Background: a relay socket hooks fixed lips over one edge of a 35 mm rail. This part catches the other edge and lets go when a fitter pulls it with a flat screwdriver. Datum: socket centre, back z = 0, part moving along x.

- The rail edge lies at x 17.3, its 1 mm flange at z 3.3 to 4.3. Pressing the socket on must open the catch by itself, and no rattle may remain.
- Room: side walls y ±14.9, plate above at z 4.3. Guides run from x 21 to 32, inner faces y ±13.3, tops z 1.8.
- Spring: 2.8 mm outside, axis z 2.75, pushing from a fixed fin (1.1 wide, x 30.5 to 33, reaching down to z 1.45, with a nib 1 mm long and 1.2 high that enters the spring); 12 mm long at rest, 9.6 N at full travel. It is fitted last, from behind.
- Travel 2.3 mm, ended by pockets above at y ±7.4, x 20.6 to 25.3, 7.2 wide, 1.3 deep.
- Unplugging lifts this edge with about 16 N.
- The housing ends at x 35; the blade is 5.5 x 0.8.
- No side cores. 300,000 yearly.

The catch has to open, close and remove play in one straight movement, so the nose does three jobs. A ramp underneath lets the rail push the part outward. A flat top at z 3.1 then holds the flange. Behind it a shoulder leaning at 30° meets the rail edge about 0.5 mm before the part reaches its rest, so the spring keeps pressing.

PA6 V0 is injection moulded because two tongues must bend during fitting. Each is 6 x 1.4 mm and 11 mm long, with a 1.1 mm tooth: ramped on the way in, square on the way out, where it ends the 2.3 mm travel. Rebates along both sides ride on the guides.

The spring lies in a pocket that opens at the back through a hatch, sized for the spring at its shortest. A slit through the nose lets the fixed fin pass. Outside the housing, a tapered lug holds a blind eye, open to the front and 2.95 mm deep, with a 6.6 x 1 mm slot for the blade.

CAD program (FreeCAD, mm):

```python
"""Slider."""

import math
import FreeCAD as App
import Part
from FreeCAD import Vector

LENGTH = 70
SEAM = 4.3
DRAFT, SHUT_OFF = 0.5, 3  # degrees on walls, and where steel shuts on steel
SIDE_WALL = 1.6
WALL = 1.2
WEB = 1.0
SNUG = 0.1
PLAY = 0.2
SLACK = 0.3
RAIL = 35
CHANNEL = 35.4
SOLE = 0.3
RAIL_SLOT = 1.2
CATCH = 1.5
CATCH_X, CATCH_TOP = CHANNEL / 2 - CATCH, SEAM - RAIL_SLOT
SLIDER_W, SLIDER_TOP, LOOP_L, LOOP_ROOT, LOOP_TIP = 29.2, 4.2, 4, 11.4, 5
EYE_D, BLADE_W, BLADE_T = 4, 6.6, 1
SLIDER_X = 18
GUIDE_XS = (21, 32)
GUIDE_W = 1.6
GUIDE_TOP = 1.8
NOSE_X, GRIP_X, GRIP_LEAN = 15.7, 16.7, 30  # a rail holds the shoulder 0.5 off its rest, and is pressed with 5.7 N
TONGUE_X, TONGUE_Y, TONGUE_L, TONGUE_W, TONGUE_T, TOOTH_L, TOOTH_H = 21, 7.4, 11, 6, 1.4, 2, 1.1
SPRING_D = 2.8
SPRING_Z = 2.75
SEAT_X = 18.5
FIN_X = 30.5
FIN_L = 2.5
FIN_T = 1.1
POCKET_FLOOR, POCKET_END, TONGUE_Z = SPRING_Z - SPRING_D / 2 - SNUG, FIN_X + FIN_L + 0.5, SLIDER_TOP - TONGUE_T


def band(x0, x1, width, z0, z1, y=0):
    """A box from x0 to x1 and z0 to z1, centred on y."""
    return Part.makeBox(x1 - x0, width, z1 - z0, Vector(x0, y - width / 2, z0))


def rib(points, width, y=0):
    """A profile of (x, z) points, extruded to a width centred on y."""
    corners = [Vector(x, y - width / 2, z) for x, z in points]
    return Part.Face(Part.makePolygon(corners + corners[:1])).extrude(Vector(0, width, 0))


def outline(z, inset=0):
    """The slider's plan with its loop, at height z and drawn in by inset."""
    lean = math.atan2(LOOP_L, (LOOP_ROOT - LOOP_TIP) / 2)
    miter = math.tan(lean / 2)
    x0, x1, x2 = SLIDER_X + inset, end - inset, end + LOOP_L - inset
    side, root, tip = half - inset, LOOP_ROOT / 2 - inset * miter, LOOP_TIP / 2 - inset * miter
    r = 0.8 - inset
    cx, cy = x2 - r, tip - r * miter
    arc = [(cx + r * math.cos(a), cy + r * math.sin(a)) for a in (0, lean / 2, lean)]
    a, b, c = [Vector(x, y, z) for x, y in arc]
    d, e, f = [Vector(x, -y, z) for x, y in arc]
    corners = [(x1, root), (x1, side), (x0, side), (x0, -side), (x1, -side), (x1, -root)]
    edges = [Part.Arc(a, b, c).toShape()]
    edges += Part.makePolygon([c] + [Vector(x, y, z) for x, y in corners] + [f]).Edges
    edges += [Part.Arc(f, e, d).toShape(), Part.LineSegment(d, a).toShape()]
    return Part.Wire(edges)


def slider_pockets():
    """The eye for a screwdriver, the spring's pocket."""
    eye = Part.makeCylinder(EYE_D / 2, SLIDER_TOP - POCKET_FLOOR, Vector(LENGTH / 2 + BLADE_T, 0, POCKET_FLOOR))
    eye = eye.cut(band(SLIDER_X, LENGTH / 2, SLIDER_W, POCKET_FLOOR, SLIDER_TOP))
    blade = band(LENGTH / 2, LENGTH / 2 + BLADE_T, BLADE_W, POCKET_FLOOR, SLIDER_TOP)
    spring = band(SEAT_X, POCKET_END, SPRING_D + 2 * PLAY, POCKET_FLOOR, SLIDER_TOP)

    sections = []
    draw_in = (SLIDER_TOP - POCKET_FLOOR) * math.tan(math.radians(SHUT_OFF))
    for z, inset in ((SLIDER_TOP, 0), (POCKET_FLOOR, draw_in)):
        x0, x1, y = NOSE_X - 1 + inset, SEAT_X + 1 - inset, FIN_T / 2 + SLACK - inset
        sections.append(Part.makePolygon([
            Vector(x0, -y, z), Vector(x1, -y, z), Vector(x1, y, z), Vector(x0, y, z), Vector(x0, -y, z)]))
    fin = Part.makeLoft(sections, True, True)
    return eye.multiFuse([blade, spring, fin]).removeSplitter()


end, half = LENGTH / 2, SLIDER_W / 2
slider = Part.Face(outline(CATCH_TOP)).extrude(Vector(0, 0, SLIDER_TOP - CATCH_TOP))
draw_in = (CATCH_TOP - SOLE) * math.tan(math.radians(DRAFT))
drafted = Part.makeLoft([outline(CATCH_TOP), outline(SOLE, draw_in)], True, True)

# ramped nose behind the rail's lip, a leaning shoulder that presses its edge, rebates for the guides
shoulder = GRIP_X + (SLIDER_TOP - CATCH_TOP) * math.tan(math.radians(GRIP_LEAN))
nose = rib([(GRIP_X, CATCH_TOP), (NOSE_X, CATCH_TOP), (NOSE_X, CATCH_TOP - 0.4), (RAIL / 2, SOLE), (SEAT_X, SOLE),
            (SEAT_X, SLIDER_TOP), (shoulder, SLIDER_TOP)], 2 * (half - GUIDE_W))
slider = slider.fuse(drafted).fuse(nose).removeSplitter()
for y in (-half, half):
    slider = slider.cut(band(CATCH_X, GUIDE_XS[1], 2 * GUIDE_W, 0, GUIDE_TOP + PLAY, y))

# two cored fields, each with a tongue whose tooth snaps into the base and ends the stroke
for y in (-TONGUE_Y, TONGUE_Y):
    slider = slider.cut(band(SLIDER_X, end - SIDE_WALL, TONGUE_W + 3 * WEB, SOLE, TONGUE_Z, y))
    slot = band(TONGUE_X - WEB, TONGUE_X + TONGUE_L, TONGUE_W + 2 * WEB, TONGUE_Z, SLIDER_TOP, y)
    slot = slot.cut(band(TONGUE_X, TONGUE_X + TONGUE_L, TONGUE_W, TONGUE_Z, SLIDER_TOP, y))
    slider = slider.cut(slot)
    tooth = rib([(TONGUE_X, SLIDER_TOP), (TONGUE_X + TOOTH_L, SLIDER_TOP), (TONGUE_X + TOOTH_L, SLIDER_TOP + TOOTH_H),
                 (TONGUE_X + TOOTH_L - 0.6, SLIDER_TOP + TOOTH_H)], TONGUE_W, y)
    slider = slider.fuse(tooth)

# the spring goes in through a hatch at its shortest working length, and opens onto a ledge and the fixed fin's nib
slider = slider.cut(slider_pockets())
slider = slider.cut(band(SEAT_X + WALL, POCKET_END, SPRING_D + 2 * PLAY, 0, POCKET_FLOOR))

result = slider.removeSplitter()
Part.show(result)
```
